A small drone's camera head tilts in a fork at the nose. Please design the fork's upper half, which bolts to the nose deck. A belly cover closes it on the plane of the tilt axis.

Datum: the tilt axis on the centreline.

- Deck: 12.5 mm toward the drone's top. It has pilots for 1.4 x 5 mm screws 20.1 mm behind the axis, 22.9 mm either side. A bay in it, 36.4 mm wide and reaching 17.5 mm behind the axis, takes the head's swing.
- Keel: stands on the deck, as high as the tilt axis. Its front is 27.6 mm behind the axis at the deck and 27.9 mm at the joint.
- Cover: its cheeks run from 21 to 31 mm either side, with ends of 10 mm radius. Its 1.4 x 5 mm screws come down 11.6 mm behind the axis, 25 mm either side, and reach 3.8 mm past the joint. It carries the other half of the trunnion seats and of the shaft's grip.
- Head: 34.4 mm wide, sweeping a 19 mm radius. A drum of 8.5 mm radius at each side brings it to 41.4 mm. Its 7 mm trunnions reach 22.6 mm either side.
- Right side: a fixed shaft end, 3.2 mm across with flats 2.0 mm apart that face nose and tail, from 24.2 to 27 mm out. Hold it without play against 30 mN m.

Leads leave through the left trunnion. We need 100,000 a year, from tools without slides.

The joint plane passes through the tilt axis, so each bearing can be an open half-round. That lets an ABS moulding draw straight out, with no slide for the trunnion holes. The seats have a radius of 3.65 mm, 0.15 mm more than the trunnions.

The carrier is a shallow forked dish with 1.0 mm walls. A bridge about 23 mm behind the axis joins the cheeks, clear of the head's 19 mm sweep. The hollow left cheek leaves room for the leads. A skirt and two 5 mm bosses carry the dish down to the deck, with the screw heads sunk in wells.

The cover's screws enter 3.3 mm bosses with 1.1 mm pilots, 4.6 mm deep for the 3.8 mm that arrives.

In the right cheek a 1.4 mm rib has a slot for the shaft's flats. Two ridges in it stand 1.92 mm apart, so they crush by 0.04 mm a side and take out the play. A 0.3 mm lead-in starts the shaft.

The model, in CadQuery:

```python
"""Camera carrier, drawn belly up: the belly is toward +z, the nose toward -y, the drone's right side at +x.
The tilt axis lies along x at y = -94, z = 51."""

import math
import cadquery as cq

DECK = 38.5
KEEL = 51
WALL = 1.2
THIN = 1.0
DRAFT = 1.0
FINE_DRAFT = 0.6
KEEL_FRONT = -66
SMALL = dict(d=1.4, length=5, head=2.7, high=1.16, pilot=1.1, clear=1.6, well=3.3, boss=3.3)
ARM_WELL = 3.1
LEAD_IN = 0.3
TILT_Y, CHEEK_R, CHEEK_IN, CHEEK_OUT, CHEEK_BEVEL, BEVEL_HIGH = -94, 10, 21, 31, 3.7, 4
BROW, CHEEK = (15.5, -71, 7), [(CHEEK_IN, -79.8, 3, 0.3), (CHEEK_IN, TILT_Y, 0, 0.3), (CHEEK_OUT, TILT_Y, 0, CHEEK_BEVEL), (CHEEK_OUT, -77.3, 5.5, CHEEK_BEVEL)]
CARRIER = [(*BROW, 0.3), *CHEEK, (23.9, KEEL_FRONT - 0.5, 0, 1.9)]
CHEEK_SCREW = (25, -82.4)
CARRIER_SCREW = (22.9, -73.9)
TRUNNION_R = 3.5
SHAFT_D = 3.2
SHAFT_FLATS = 2.0
SHAFT_X = (11.2, 27)
KEY_CRUSH = 0.04


def lean(height, draft=DRAFT):
    return abs(height) * math.tan(math.radians(draft))


def both(half):
    """A whole outline from its right half."""
    return [*half, *((-p[0], *p[1:]) for p in half[::-1] if p[0])]


def pair(*spots):
    return [(side * x, y) for x, y in spots for side in (1, -1)]


def corners(points):
    """Each corner with the directions in which the outline comes and goes."""
    spots = [cq.Vector(p[0], p[1], 0) for p in points]
    return [(p, (p - spots[k - 1]).normalized(), (spots[(k + 1) % len(spots)] - p).normalized()) for k, p in enumerate(spots)]


def inset(points, by):
    """An anticlockwise outline drawn in, by one distance or by one for each corner."""
    out = []
    for k, (p, a, b) in enumerate(corners(points)):
        d, r = by[k] if isinstance(by, list) else by, points[k][2]
        q = p + cq.Vector(-a.y - b.y, a.x + b.x, 0) * (d / (1 + a.dot(b)))
        out.append((q.x, q.y, r and max(r - d if a.cross(b).z > 0 else r + d, 0.25)))
    return out


def outline(points, z):
    """A wire at height z through corners (x, y, radius)."""
    turns = []
    for (p, a, b), (_, _, r) in zip(corners(points), points):
        half = a.getAngle(b) / 2
        turns.append((p - a * (r * math.tan(half)), p + (b - a).normalized() * (r * (1 / math.cos(half) - 1)), p + b * (r * math.tan(half))) if r else (p,))
    edges = []
    for turn, following in zip(turns, turns[1:] + turns[:1]):
        if len(turn) > 1:
            edges.append(cq.Edge.makeThreePointArc(*turn))
        edges.append(cq.Edge.makeLine(turn[-1], following[0]))
    return cq.Wire.assembleEdges(edges).moved(cq.Location((0, 0, z)))


def ruled_loft(*wires):
    return cq.Workplane(obj=cq.Solid.makeLoft(list(wires), True).clean())


def pins(spots, d, z0, z1, draft=FINE_DRAFT):
    """Round bosses or holes, d across at z0, narrowing toward z1."""
    radii = (d / 2, d / 2 - lean(z1 - z0) * draft / DRAFT)[::1 if z1 > z0 else -1]
    pin = cq.Solid.makeCone(*radii, abs(z1 - z0))
    return cq.Workplane(origin=(0, 0, min(z0, z1))).pushPoints(spots).eachpoint(lambda at: pin.moved(at), True)


def holes(spots, d, z, length):
    """Straight round holes from z; length is signed."""
    return cq.Workplane(origin=(0, 0, z)).pushPoints(spots).circle(d / 2).extrude(length)


def fork_plan(z, d, drawn_in, bevel, half=CARRIER):
    """The plan of the forked nose, as far as the tilt axis."""
    points = both(half)
    moved = inset([p[:3] for p in points], [d + drawn_in + bevel * p[3] for p in points])
    rear = half[-1][1] - d - drawn_in - 0.15 * bevel
    return outline([(x, TILT_Y if p[1] == TILT_Y else rear if p[1] == half[-1][1] else y, r) for (x, y, r), p in zip(moved, points)], z)


def fork_body(d):
    """The carrier's body, drawn in by d."""
    fit = lean(CHEEK_R - BEVEL_HIGH) + 0.05
    body = ruled_loft(
        fork_plan(KEEL, d, 0, 0),
        fork_plan(KEEL - (CHEEK_R - BEVEL_HIGH - 0.4 * d), d, fit, 0),
        fork_plan(KEEL - (CHEEK_R - d), d, fit, 1 - 0.6 * d / CHEEK_BEVEL),
    )
    axis = cq.Vector(0, TILT_Y, KEEL), cq.Vector(-1, TILT_Y, KEEL)
    cheeks = [cq.Solid.revolve(face, 90.0, *axis) for face in body.faces("<Y").vals()]
    return body.union(body.newObject(cheeks))


floor = KEEL - CHEEK_R

# A skirt and two screw bosses stand on the deck
carrier = (
    ruled_loft(fork_plan(floor + 0.1, 0, 0.3, 1), fork_plan(DECK, 0, 0.35, 1))
    .cut(ruled_loft(fork_plan(floor + 0.1, THIN, 0.35, 1), fork_plan(DECK, THIN, 0.3, 1)))
    .union(pins(pair(CARRIER_SCREW), 5, floor + 0.1, DECK))
    .union(fork_body(0))
    .cut(fork_body(THIN))
    .cut(pins(pair(CARRIER_SCREW), ARM_WELL, DECK + WALL, floor + 1.5, -FINE_DRAFT))
    .union(pins(pair(CHEEK_SCREW), SMALL["boss"], KEEL, floor + 0.5, -FINE_DRAFT))
)

# Pilot holes for thread-forming screws, with a lead-in
carrier = (
    carrier.cut(holes(pair(CHEEK_SCREW), SMALL["pilot"], KEEL, -4.6))
    .cut(pins(pair(CHEEK_SCREW), SMALL["pilot"] + 0.5, KEEL, KEEL - 0.3, 48))
    .cut(holes(pair(CARRIER_SCREW), SMALL["clear"], DECK - 1, 3))
)

# Trunnion seats
carrier = carrier.cut(
    cq.Workplane("YZ", origin=(-CHEEK_IN - 2, TILT_Y, KEEL)).circle(TRUNNION_R + 0.15).extrude(2 * (CHEEK_IN + 2))
)

# The rib in the right cheek that holds the tilt shaft: two ridges in its slot crush on the flats
x, clear, tight = SHAFT_X[1] - 1.4, SHAFT_FLATS / 2 + 0.1, SHAFT_FLATS / 2 - KEY_CRUSH
high = CHEEK_R - 0.75
wider = 2 * lean(high, FINE_DRAFT)
rib = (
    cq.Workplane(origin=(x, TILT_Y, KEEL))
    .rect(1.4, 6.8)
    .workplane(offset=-high)
    .rect(1.4 + wider, 6.8 + wider)
    .loft(ruled=True)
)
slot = [(x + u * turn, TILT_Y - v * turn, 0) for turn in (1, -1) for u, v in ((-1, clear), (0, tight), (1, clear))]
carrier = carrier.union(rib).cut(
    ruled_loft(
        outline(inset(slot, -LEAD_IN), KEEL),
        outline(slot, KEEL - LEAD_IN),
        outline(slot, KEEL - (SHAFT_D / 2 + 0.1)),
    )
)

result = carrier
```
